- One of two equal gears that carry the drive of a robot's last axis across its wrist, through an idler between them.
- Datum: outer face of the shaft's ball bearing, mm.
- Shaft: 15.012 diameter, reaching 19.5 past the datum, with a 5 x 5 x 12 key and an M5 thread in its end. A 22 mm washer goes on last.
- The bearing's inner ring is 23.6 across; only that ring may be touched.
- Round the bearing, M5 screw heads stand 5 high on a 61 circle.
- Idler: module 2, 27 teeth, from 6 to 20, 54 between centres.
- A cover's joint face lies at 22.
- 44 Nm at peak, either way, in splashed oil.
- 1,600 a year.

The 54 mm centre distance and equal speeds fix 27 teeth of module 2. At 44 Nm they carry 1,600 N, reversing with the axis, so I use 16MnCr5, hobbed and case-hardened.

The teeth are 14 wide, like the idler's, and 58 mm over the tips. That overlaps the screw heads on the 61 circle, so a 24 mm hub holds the teeth 6 mm off the bearing and clears the heads by 1 mm. The hub also seats the gear on the bearing's inner ring.

In all the gear is 20 long, 0.5 more than the shaft. The washer therefore clamps the gear and not the shaft's end. The bore is 15.00, a light press on the shaft, with the keyway through its whole length. The hub has only 2.2 mm left over the middle of the keyway, and 1.9 mm at the keyway's corners, its thinnest wall.

The model, in CadQuery:

```python
"""Spur gear."""

import math
import cadquery as cq

EDGE = 0.5  # chamfer on turned corners
PRESSURE_ANGLE = 20
SPUR_GEAR = (2, 27)
BACKLASH = 0.12
KEY_DEPTH = {4: (2.5, 1.8), 5: (3, 2.3), 8: (4, 3.3), 10: (5, 3.3)}  # DIN 6885: in the shaft, in the hub
SMALL_KEY = (5, 5, 12)


def polar(r, angle):
    return r * math.cos(math.radians(angle)), r * math.sin(math.radians(angle))


def half_tooth(module, teeth, backlash, r):
    """Half the angle of an involute tooth at this radius."""
    pitch, angle = module * teeth / 2, math.radians(PRESSURE_ANGLE)
    lean = math.acos(min(pitch * math.cos(angle) / r, 1))
    return math.degrees((math.pi * module / 2 - backlash) / 2 / pitch + math.tan(angle) - angle - math.tan(lean) + lean)


def gear_outline(workplane, module, teeth, backlash=BACKLASH):
    """Involute teeth, the first on +x."""
    pitch = module * teeth / 2
    root, tip = pitch - 1.25 * module, pitch + module
    foot = pitch * math.cos(math.radians(PRESSURE_ANGLE))
    middle = (foot + tip) / 2
    at_foot, at_middle, at_tip = (half_tooth(module, teeth, backlash, r) for r in (foot, middle, tip))
    wire = workplane.moveTo(*polar(root, -at_foot))
    for k in range(teeth):
        a = 360 * k / teeth
        if k:
            wire = wire.lineTo(*polar(root, a - at_foot))
        wire = (
            wire.lineTo(*polar(foot, a - at_foot))
            .threePointArc(polar(middle, a - at_middle), polar(tip, a - at_tip))
            .lineTo(*polar(tip, a + at_tip))
            .threePointArc(polar(middle, a + at_middle), polar(foot, a + at_foot))
            .lineTo(*polar(root, a + at_foot))
        )
    return wire.close()


def tip_d(module, teeth):
    return module * (teeth + 2)


SPUR_WIDTH, SPUR_HUB = 14, 6
LENGTH = SPUR_HUB + SPUR_WIDTH
HUB_R, TIP_R, BORE_R = 24 / 2, tip_d(*SPUR_GEAR) / 2, 15 / 2

blank = (
    cq.Workplane("XZ")
    .polyline([
        (HUB_R - EDGE, 0),
        (HUB_R, EDGE),
        (HUB_R, SPUR_HUB),
        (TIP_R - EDGE, SPUR_HUB),
        (TIP_R, SPUR_HUB + EDGE),
        (TIP_R, LENGTH - EDGE),
        (TIP_R - EDGE, LENGTH),
        (BORE_R + EDGE, LENGTH),
        (BORE_R, LENGTH - EDGE),
        (BORE_R, EDGE),
        (BORE_R + EDGE, 0),
    ])
    .close()
    .revolve(360, (0, 0), (0, 1))
)

keyway = cq.Workplane("XY").box(
    BORE_R + KEY_DEPTH[SMALL_KEY[0]][1], SMALL_KEY[0], LENGTH, centered=(False, True, False)
)

# the spaces between the teeth
teeth = gear_outline(cq.Workplane("XY", origin=(0, 0, SPUR_HUB - 1)), *SPUR_GEAR).extrude(SPUR_WIDTH + 2)
hob = (
    cq.Workplane("XY", origin=(0, 0, SPUR_HUB))
    .circle(TIP_R + SPUR_GEAR[0])
    .extrude(SPUR_WIDTH)
    .cut(teeth)
)

result = blank.cut(keyway).cut(hob)
```
